- We need 100 a year of the middle body length of a 2.84 kg hand- or catapult-launched aircraft.
- Datum: x aft, y right, z up from the ground, in mm.
- Body lengths join at x 270 (156 wide, z 0.4 to 82, with the hatch above it up to 134) and x 522 (116 wide, z 6 to 120).
- A 10 mm wing spar crosses at x 480, z 59 and must slide out. Wing roots are glued to both sides; leads pass into them.
- Trays with undersides at z 16 take M3 screws at y ±39: x 277, 327 and 407.
- A payload camera at x 367, y 0 looks down through a pane 50 across and 2 thick, with 44 clear.
- The hatch ends at x 477 with its sill at z 82, and must open by finger. Magnets 6 across and 3 high hold it, here at x 385, y ±63.5.
- A control receiver, 20 x 11, lies at x 434, y -35, z 16. Its antenna lead leaves over the left sill at x 421 in a 4 mm sleeve.
- Antenna socket, 6.35 thread, on top at x 491.
- Loads: 111 N of lift, 32 N from the payload, belly landings on grass, a one-handed throw near the centre of mass at x 383, ahead of a 9 inch pusher propeller at x 855, z 74.

Wing, payload and landing loads meet here, so most of the work is inside the shell. PA12 powder printing makes skin, sleeve and wells in one piece.

- The skin is 0.75 mm with crossed ribs and glue flanges at both seams.
- The spar slides in a 10.3 mm bore. Its sleeve flares into the side walls, then runs on 10 mm each side as a 12.5 mm spigot that takes the wing root's shear. A 4 mm peg stops the root from turning.
- The pane goes in from below against a ledge, so a knock presses it home. It lies at z 12.5, so the belly round it touches first, and the well's rear wall is ramped so that grit rides out.
- Two finger wells at x 345 to 399 give the thrower a grip at the centre of mass. The propeller follows some 460 mm behind them and sweeps 40 mm below the belly, through the place of the hand. No shape of the wells cures that: the motor must stay off through the throw and after the release, until the propeller too has passed the hand and is well clear of the thrower. A yellow label 40 x 12 on the roof of each well, MOTOR OFF UNTIL CLEAR, says so where the fingers go, and the belly shelters it on landing. The flight controller's designer is asked to hold the motor off, whatever the radio commands, until 0.5 s after the throw is sensed. A throw that reaches 8 m/s over 1 m takes 0.25 s; in the other 0.25 s the aircraft flies 2 m, which puts the propeller some 1.5 m past the hand. A weak throw defeats this: 5 m/s over 1 m takes 0.4 s, and the 0.5 m flown in the last 0.1 s only brings the propeller level with the hand. A jolt, too, can pass for a throw. So the motor switch on the radio stays off as well, until the aircraft is seen to be well clear of the thrower.
- A round notch under the hatch's right rear corner lets a finger lift it.
- Eyes on the walls keep the leads out of the payload's room.

CAD program (CadQuery, mm):

```python
"""Centre fuselage."""

import math
import cadquery as cq

SKIN = 0.75
FLANGE, FLANGE_WIDTH = 0.8, 3.5  # glue face at each seam
RIB_DEPTH = 3.5  # crossed ribs inside the skin
PLAY, GLUE = 0.3, 0.1  # on the diameter of a printed hole; a glue line
PIN_D, PIN_LENGTH, PIN_INSET = 1.75, 12, 4  # seam pins
PIN_ANGLES = (12, 168, 270)
PILOT_WALL, PILOT_LAP = 1.1, 10  # a spar's sleeve runs on across a glued seam, into a socket
HULL = [(6, 19, 60, 82, 71), (10, 29, 53, 85, 68), (18, 37, 46, 89, 65), (35, 46, 38, 95, 62), (70, 59, 24, 106, 57),
        (115, 72, 9, 118, 52), (185, 79, 1, 129, 48), (270, 78, 0.4, 134, 47), (390, 73, 0.4, 131, 47), (490, 62, 4, 122, 50),
        (590, 50, 11, 115, 56), (685, 39, 22, 110, 63), (755, 30, 36, 106, 70), (795, 28, 41, 103, 72), (822, 26, 49, 100, 74)]
FULL_ABOVE, FULL_BELOW = 2.7, 3.8  # 2 is an ellipse, 6 nearly a square
NOSE_X, TAIL_X = HULL[0][0], HULL[-1][0]
PLATE = 1.9  # the motor plate's sheet, 0.075 inch
SEAMS = (NOSE_X, 106, 270, 522, 758, TAIL_X - PLATE)  # glued lengths that fit the printer's room
HATCH_FRONT = 111
HATCH_REAR = 477
HATCH_CORNERS = ((66, 36), (60, 40))  # length and height of the front and rear curve
SILL_Z, SILL_Y = 82, 58
NOTCH_X, NOTCH_Z, NOTCH_Y, NOTCH_D = 459, 89, 50, 22  # finger notch under the hatch's right rear corner
MAGNET_D, MAGNET_H, MAGNET_Y, MAGNET_XS = 6, 3, 63.5, (195, 385)
FLOOR_Z = 16
KEEL_Y = 42
KEEL = 0.8
WELL, WELL_Y, WELL_WALL = (345, 399), 62, 0.9  # two finger wells in the belly at the centre of mass, for the throw
WINDOW_D, PANE_D, PANE, PANE_LEDGE = 44, 50, 2, 1.5  # the payload camera looks down through the belly
PANE_Z, WINDOW_RAMP = FLOOR_Z - PANE_LEDGE - PANE, 11  # the pane lies high in a well, whose rear wall rides over grit
HOOKS, HOOK_Z, HOOK_INSET, HOOK_EYE = {-1: (160, 340, 440), 1: (340, 440)}, 42, 14, 12  # cable hooks on the left and right wall
WING_Z, CAMBER, EDGE = 57, 0.12, 0.9  # EDGE: thickness of a trailing edge
JOINT_Y = 151
ROOT = [(21, 305, 749, 42, 20), (45, 328, 742, 41, 20), (70, 358, 735, 39, 19), (83, 379, 731, 37, 18), (98, 402, 727, 34, 15),
        (108, 414, 724, 32, 12), (122, 425, 720, 29, 7), (137, 431, 715, 26, 3), (JOINT_Y, 433, 711, 25, 1)]
MID_RIB_Y = 104
ROOT_FLANGE = 8
ROOT_WINDOWS = ((411, 426), (453, 456), (541, 586), (630, 662))
PEGS = ((394, 45), (688, WING_Z))
PEG_D = 4
PEG_LENGTH = 4
SPAR_X = 480
SPAR_Z = 59
SPAR_D = 10
SPAR_LENGTH = 840
SPAR_END = 1.5
MAST_X = 491
MAST_Z = 123
MAST_SEAT = 3
SLEEVE_X = 421
SLEEVE_Z = SILL_Z + 0.3
SLEEVE_D = 4
BOARD_TRAY = (203, 315)
PAYLOAD_TRAY = (317, 417)
PAYLOAD_X = sum(PAYLOAD_TRAY) / 2
BOARD_SCREWS = [(x, y) for x in (210, 277) for y in (-39, 39)]
PAYLOAD_SCREWS = [(x, y) for x in (PAYLOAD_TRAY[0] + 10, PAYLOAD_TRAY[1] - 10) for y in (-39, 39)]
TRAY_SCREWS = BOARD_SCREWS + PAYLOAD_SCREWS
RECEIVER_AT = (434, -35)


def blend(rows, at):
    """The row at any place, on curves that pass through the given rows and never overshoot them."""
    rates = [[(v - u) / (b[0] - a[0]) for u, v in zip(a, b)] for a, b in zip(rows, rows[1:])]
    slopes = [rates[0], *([2 * p * q / (p + q) if p * q > 0 else 0 for p, q in zip(a, b)] for a, b in zip(rates, rates[1:])), rates[-1]]
    k = sum(at > row[0] for row in rows[1:-1])
    h = rows[k + 1][0] - rows[k][0]
    t = (at - rows[k][0]) / h
    return [(1 + 2 * t) * (1 - t) ** 2 * a + t * (1 - t) ** 2 * h * p + t * t * (3 - 2 * t) * b + t * t * (t - 1) * h * q
            for a, b, p, q in zip(rows[k], rows[k + 1], slopes[k], slopes[k + 1])]


def steps(first, last, count):
    return [first + (last - first) * k / count for k in range(count + 1)]


def curve(points, tangents):
    return cq.Edge.makeSpline(points, tangents=tangents, parameters=list(range(len(points))), scale=False)


def on_hull(x, angle, inset=0.0):
    """A point of the fuselage at x, so many degrees up from the right side, and inset under the skin."""
    c, s = math.cos(math.radians(angle)), math.sin(math.radians(angle))
    n = FULL_ABOVE if s > 0 else FULL_BELOW
    r = (abs(c) ** n + abs(s) ** n) ** (-1 / n)

    def at(place):
        _, half, belly, back, mid = blend(HULL, place)
        high = back - mid if s > 0 else mid - belly
        normal = cq.Vector(0, math.copysign(abs(c) ** (n - 1), c) / half, math.copysign(abs(s) ** (n - 1), s) / high)
        return cq.Vector(x, half * r * c, mid + high * r * s), normal.normalized()

    point, normal = at(x)
    slope = (at(x + 1)[0] - at(x - 1)[0]).dot(normal) / 2
    return point - normal * (inset * math.hypot(1, slope))


def section(x, inset=0.0):
    halves = []
    for start, way in ((0, 1), (180, -1)):
        rise = (on_hull(x, start + 1, inset) - on_hull(x, start, inset)).Length * 15
        halves.append(curve([on_hull(x, a, inset) for a in steps(start, start + 180, 12)],
                            [cq.Vector(0, 0, way * rise), cq.Vector(0, 0, -way * rise)]))
    return cq.Wire.assembleEdges(halves)


def hull(number, inset=0.0):
    """One of the five lengths of the fuselage, solid."""
    first, last = SEAMS[number], SEAMS[number + 1]
    places = [first + (last - first) * t ** 1.5 for t in steps(0, 1, 6)] if number == 0 else steps(first, last, 3)
    return cq.Solid.makeLoft([section(x, inset) for x in places])


def surface(row, s, side, camber=0.0, wall=0.0):
    """Height of a reflexed section's upper or lower side at the fraction s of its chord, or of the room inside its wall."""
    _, lead, trail, thick, droop = row

    def outside(s):
        half = 5 * thick * (0.2969 * math.sqrt(s) - 0.126 * s - 0.3516 * s ** 2 + 0.2843 * s ** 3 - 0.1036 * s ** 4) + EDGE / 2 * s
        return camber * (trail - lead) * s * (1 - s) * (0.75 - s) - droop * (1 - s) ** 5 + side * half

    slope = (outside(s * 1.01) - outside(s * 0.99)) / (0.02 * s * (trail - lead)) if wall else 0
    return outside(s) - side * wall * math.hypot(1, slope)


def block(x0, x1, y0=-600, y1=600, z0=-50, z1=300):
    return cq.Solid.makeBox(x1 - x0, y1 - y0, z1 - z0, cq.Vector(x0, y0, z0))


def bar(start, way, d, length):
    return cq.Solid.makeCylinder(d / 2, length, cq.Vector(start), cq.Vector(way))


def collar(start, way, d0, d1, length):
    return cq.Solid.makeCone(d0 / 2, d1 / 2, length, cq.Vector(start), cq.Vector(way))


def prism(points, way):
    outline = cq.Wire.makePolygon([cq.Vector(point) for point in points], close=True)
    return cq.Solid.extrudeLinear(outline, [], cq.Vector(way))


def web(start, end, way):
    """A thin wall on the line from start to end, drawn out along way."""
    start, end = cq.Vector(start), cq.Vector(end)
    side = (end - start).cross(cq.Vector(way)).normalized() * (SKIN / 2)
    return prism([start - side, end - side, end + side, start + side], way)


def both(*shapes):
    """Each shape and its image on the left."""
    return [*shapes, *(shape.mirror("XZ") for shape in shapes)]


def group(shapes):
    return cq.Workplane().add(list(shapes))


def largest(body):
    return max(body.solids().vals(), key=lambda solid: solid.Volume())


def pin_hole(centre, way=(1, 0, 0)):
    return bar(centre - cq.Vector(way) * (PIN_LENGTH / 2 + 0.4), way, PIN_D + PLAY, PIN_LENGTH + 0.8)


def spar_hole(x, z, d, length):
    return bar((x, -length / 2 - SPAR_END, z), (0, 1, 0), d + PLAY, length + 2 * SPAR_END)


def pilot_d(d):
    return d + PLAY + 2 * PILOT_WALL


def spigot(x, z, d, first, last):
    """Along y, with a lead-in at its last end."""
    return (
        cq.Workplane("XZ", origin=(x, first, z))
        .circle(d / 2)
        .extrude(first - last)
        .faces(">Y")
        .edges()
        .chamfer(0.3)
        .val()
    )


def side_at(x):
    return blend(HULL, x)[1]


def rib_windows(rows, spans, rim):
    """Windows through the rib on the fuselage's side. Each has two round ends, and keeps rim from the skin's face."""
    tools = []
    for span in spans:
        ends = []
        for x in span:
            row = blend(rows, side_at(x))
            top, bottom = (WING_Z + surface(row, (x - row[1]) / (row[2] - row[1]), side, CAMBER, rim) for side in (1, -1))
            ends.append((cq.Vector(x, (top + bottom) / 2, 0), (top - bottom) / 2))
        (a, front), (b, rear) = ends
        way = (b - a).normalized()
        across = cq.Vector(-way.y, way.x, 0)
        c = (front - rear) / (b - a).Length
        s = math.sqrt(1 - c * c)
        up, down = way * c + across * s, way * c - across * s
        start, corner = a + down * front, b + up * rear
        tools.append(
            cq.Workplane("XZ")
            .moveTo(start.x, start.y)
            .threePointArc((a - way * front).toTuple(), (a + up * front).toTuple())
            .lineTo(corner.x, corner.y)
            .threePointArc((b + way * rear).toTuple(), (b + down * rear).toTuple())
            .close()
            .extrude(-MID_RIB_Y)
            .val()
        )
    return tools


def flange(x, way):
    """The glue face at a seam; way points into the piece."""
    outline = section(x + way * FLANGE, FLANGE_WIDTH).translate(cq.Vector(-3 * way, 0, 0))
    opening = cq.Solid.extrudeLinear(outline, [], cq.Vector(4 * way, 0, 0))
    return block(*sorted((x - way, x + way * FLANGE))).cut(opening)


def pin_boss(x, way, angle):
    """Carries a seam pin, and runs out into the skin."""
    centre = on_hull(x, angle, PIN_INSET)
    out = (on_hull(x, angle) - centre).normalized()
    along, across, inner = cq.Vector(way, 0, 0), out.cross(cq.Vector(1, 0, 0)), centre - out * 2.3
    corners = [inner - along, inner + along * 7.6, inner + along * 14 + out * 13, inner - along + out * 13]
    return prism([corner - across * 2.3 for corner in corners], across * 4.6)


def crossed(first, last, low, high, across):
    """Walls that cross between low and high: on the sides (across "y") or on the belly and back ("z")."""
    places = steps(first, last, max(1, round((last - first) / 85)))
    point = (lambda x, v: (x, -100, v)) if across == "y" else (lambda x, v: (x, v, -10))
    walls = [web(point(a, u), point(b, v), (0, 200, 0) if across == "y" else (0, 0, 160))
             for a, b in zip(places, places[1:]) for u, v in ((low, high), (high, low))]
    return walls[0].fuse(*walls[1:])


def hatch_zone(grow=0.0):
    """What the hatch takes of the fuselage, seen from the side."""
    (front_long, front_high), (rear_long, rear_high) = HATCH_CORNERS
    return (
        cq.Workplane("XZ", origin=(0, 100, 0))
        .moveTo(HATCH_FRONT - grow, SILL_Z + front_high)
        .ellipseArc(front_long + grow, front_high + grow, 180, 270)
        .hLineTo(HATCH_REAR - rear_long)
        .ellipseArc(rear_long + grow, rear_high + grow, 270, 360)
        .vLineTo(160)
        .hLineTo(HATCH_FRONT - grow)
        .close()
        .extrude(200)
        .val()
    )


def sill_sides(y):
    return both(block(SEAMS[1], SEAMS[3], y, 100))


def magnet_places(number):
    return [(x, side * MAGNET_Y) for x in MAGNET_XS if SEAMS[number] < x < SEAMS[number + 1] for side in (1, -1)]


def magnet_bosses(number, way):
    """Each with a gusset to the skin."""
    z, shapes = SILL_Z + way * 0.5, []
    for x, y in magnet_places(number):
        out = math.copysign(27, y)
        gusset = prism([(x - 0.5, y, z), (x - 0.5, y + out, z), (x - 0.5, y + out, z + way * 29), (x - 0.5, y, z + way * 2)], (1, 0, 0))
        shapes.append(bar((x, y, z), (0, 0, way), MAGNET_D + 3, MAGNET_H + 0.6).fuse(gusset))
    return shapes


def magnet_pockets(number):
    return [bar((x, y, SILL_Z - MAGNET_H), (0, 0, 1), MAGNET_D + PLAY, 2 * MAGNET_H + 0.1) for x, y in magnet_places(number)]


def spar_sleeve(x, z, d):
    """The spar slides through it; two collars spread its load into the fuselage wall."""
    half = side_at(x) + 2
    return bar((x, 1 - half, z), (0, 1, 0), d + PLAY + 2 * SKIN, 2 * half - 2).fuse(*both(collar((x, half, z), (0, -1, 0), d + 14, d + 3, 6)))


def within(number, places):
    return [place for place in places if SEAMS[number] < place[0] < SEAMS[number + 1]]


def root_spigots(number, x, z, d):
    """The spar's sleeve runs on into each wing root, and takes the wing's pull in shear; a peg clocks the root."""
    pegs = [spigot(place, high, PEG_D, side_at(place) - 5, side_at(place) + PEG_LENGTH) for place, high in within(number, PEGS)]
    return both(spigot(x, z, pilot_d(d), side_at(x) - 5, side_at(x) + PILOT_LAP), *pegs)


def hook(x, side):
    """An eye on the wall; the leads go in one by one through its slit."""
    eye = cq.Workplane("YZ", origin=(x - 1.5, side * (side_at(x) - HOOK_INSET), HOOK_Z))
    return (
        eye.circle(HOOK_EYE / 2 + 2.5).extrude(3)
        .union(eye.moveTo(side * 12, 0).rect(24, 8).extrude(3))
        .cut(eye.circle(HOOK_EYE / 2).extrude(3))
        .cut(eye.moveTo(0, HOOK_EYE / 2).rect(3.4, HOOK_EYE).extrude(3))
        .val()
    )


def floor(x, top, half=80):
    return block(x - SKIN / 2, x + SKIN / 2, -half, half, z1=top)


def keels(first, last, y, top):
    return both(block(first, last, y - KEEL / 2, y + KEEL / 2, z1=top))


def bay_fittings(number):
    """The sill of the hatch, crossed ribs, the keels, floors and bosses that carry the trays, and the cable hooks."""
    first, last = SEAMS[number] + 9, SEAMS[number + 1] - 9
    ribs = [crossed(first, last, 24, SILL_Z - 3, "y"),
            crossed(first, last, 2 - KEEL_Y, KEEL_Y - 2, "z").intersect(block(0, TAIL_X, z1=FLOOR_Z - 1))]
    screws = within(number, TRAY_SCREWS)
    return [[*keels(BOARD_TRAY[0] - 2, RECEIVER_AT[0] + 12, KEEL_Y, FLOOR_Z),
             *(hatch_zone(SKIN + 0.05).intersect(side) for side in sill_sides(SILL_Y))],
            [walls.cut(hull(number, RIB_DEPTH)) for walls in ribs], [floor(x, FLOOR_Z - 3, KEEL_Y) for x, y in screws if y > 0],
            [*(bar((x, y, FLOOR_Z), (0, 0, -1), 8.4, 7) for x, y in screws), *magnet_bosses(number, -1),
             *(hook(x, side) for x, side in within(number, [(x, side) for side in HOOKS for x in HOOKS[side]]))]]


def fuselage_room(number, fittings, skin=SKIN):
    """The hollow of one length, less its flanges, pin bosses and fittings."""
    ends = [(x, way) for x, way in ((SEAMS[number], 1), (SEAMS[number + 1], -1)) if x != SEAMS[0]]
    room = (
        cq.Workplane(obj=hull(number, skin))
        .cut(group(flange(x, way) for x, way in ends))
        .cut(group(pin_boss(x, way, angle) for x, way in ends if x != SEAMS[-1] for angle in PIN_ANGLES))
    )
    for fitting in fittings:
        room = room.cut(group(fitting))
    return largest(room)


def seam_holes(number):
    return [pin_hole(on_hull(x, angle, PIN_INSET)) for x in SEAMS[number:number + 2] if x in SEAMS[1:-1] for angle in PIN_ANGLES]


def sleeve_notch():
    return bar((SLEEVE_X, 3 - SILL_Y, SLEEVE_Z), (0, -1, 0), SLEEVE_D + GLUE, 20)


def root_windows(number):
    """Through the fuselage's side and the wing root's inner rib; the leads pass here."""
    return rib_windows(ROOT, within(number, ROOT_WINDOWS), ROOT_FLANGE)


def finger_notch(wall=0.0):
    return bar((NOTCH_X, NOTCH_Y - wall, NOTCH_Z), (0, 1, 0), NOTCH_D + 2 * wall, 25)


def finger_wells(wall=0.0):
    """The hand pinches the two keels, and pushes on the wells' front walls. A label on each roof warns of the propeller."""
    inner = KEEL_Y + WELL_WALL
    well = (
        cq.Workplane("XY", origin=(sum(WELL) / 2, (inner + WELL_Y) / 2, FLOOR_Z - WELL_WALL + wall))
        .rect(WELL[1] - WELL[0] + 2 * wall, WELL_Y - inner + 2 * wall)
        .extrude(-20)
        .edges("|Z")
        .fillet(5 + wall)
    )
    return both(well.val())


def window_well(wall=0.0):
    """From the belly up to the pane's ledge; with a wall, up to the payload tray."""
    radius = PANE_D / 2 + PLAY + wall
    return (
        cq.Workplane("XY", origin=(PAYLOAD_X + WINDOW_RAMP / 2, 0, -1))
        .circle(radius + WINDOW_RAMP / 2 + 0.5)
        .workplane(offset=PANE_Z + 1)
        .center(-WINDOW_RAMP / 2, 0)
        .circle(radius)
        .loft()
        .union(bar((PAYLOAD_X, 0, PANE_Z), (0, 0, 1), 2 * radius, PANE + (PANE_LEDGE if wall else 0)))
        .val()
    )


x, y = RECEIVER_AT
shelf = [block(x - 11, x + 11, -KEEL_Y, y + 6.5, FLOOR_Z - 1, FLOOR_Z), block(x - 0.5, x + 0.5, -KEEL_Y, y + 6, z1=FLOOR_Z - 0.5)]
rim = flange(HATCH_REAR + 2, 1).intersect(block(HATCH_REAR + 1.9, MAST_X, z0=SILL_Z))
under_mast = collar((MAST_X, 0, MAST_Z - MAST_SEAT), (0, 0, 1), 12, 16, 4)
room = fuselage_room(2, [*bay_fittings(2), [*shelf, rim, under_mast, spar_sleeve(SPAR_X, SPAR_Z, SPAR_D)],
                         [*finger_wells(WELL_WALL), finger_notch(WELL_WALL), window_well(WELL_WALL)]])
body = (
    cq.Workplane(obj=hull(2))
    .union(collar((MAST_X, 0, MAST_Z), (0, 0, -1), 13, 16, 2.5))
    .union(group(root_spigots(2, SPAR_X, SPAR_Z, SPAR_D)))
    .cut(hatch_zone())
    .cut(room)
    .copyWorkplane(cq.Workplane("XY", origin=(0, 0, FLOOR_Z)))
    .pushPoints(within(2, TRAY_SCREWS))
    .hole(4, 5.8)  # M3 heat-set inserts
    .copyWorkplane(cq.Workplane("XY", origin=(0, 0, MAST_Z)))
    .pushPoints([(MAST_X, 0)])
    .hole(6.6, MAST_SEAT + 1)  # SMA bulkhead socket
    .copyWorkplane(cq.Workplane("XY", origin=(0, 0, FLOOR_Z)))
    .pushPoints([(PAYLOAD_X, 0)])
    .hole(WINDOW_D, PANE_LEDGE + 1)
    .cut(group([*finger_wells(), finger_notch(), window_well(), *both(*root_windows(2))]))
    .cut(group([spar_hole(SPAR_X, SPAR_Z, SPAR_D, SPAR_LENGTH), sleeve_notch(), *magnet_pockets(2), *seam_holes(2)]))
)

result = body
```
